A floor-standing robot of up to 1,700 kg is lifted by a fork truck through four short steel tubes, and this part carries one tube out from the robot's base. Measured sideways from the robot's centre line, the base offers a level machined pad from 220 to 360 mm with M16 threads at 255 and 325 mm. The tube is 200 wide, 100 high and 96 long; it stands on the part, centred at 510 mm, and is welded to it. A corner normally lifts 4.2 kN, but 8.3 kN if the robot rocks on two opposite tubes. From 64 mm above the pad, a turning lug sweeps everything within 370 mm of the robot's axis, which lies 285 mm to one side of the threads. We need 6,000 a year for indoor use.

The fork pushes the tube upward, so the part is a cantilever held down by its screws, and the worst section is at the outer one. There 8.3 kN acts on a lever of 510 − 325 = 185 mm, or 1,540 N m. A flat bar 110 wide and 20 thick, less the 18 mm hole, has a section modulus of 6,130 mm³ and sees 250 MPa. S355 stands that; mild steel S235 would yield.

A flat plate needs no bending or machining, so I have it laser-cut, holes included, with its edges broken for the paint. It runs from 225 to 610 mm: the inner end bears on the pad behind the screws, and the outer end is flush with the tube's far wall. At 110 mm it is 7 mm wider than the tube's length on each side, which leaves a ledge for the fillet welds. With 16 mm screw heads on top it stands 36 mm high, well under the sweeping lug.

The model, in CadQuery:

```python
"""Pocket foot."""

import cadquery as cq

POCKET_SCREW_Y = (255, 325)

result = (
    cq.Workplane("XY")
    .moveTo(0, (225 + 610) / 2)
    .rect(110, 610 - 225)
    .extrude(20)
    .cut(cq.Workplane("XY").pushPoints([(0, y) for y in POCKET_SCREW_Y]).circle(18 / 2).extrude(20))
)
```
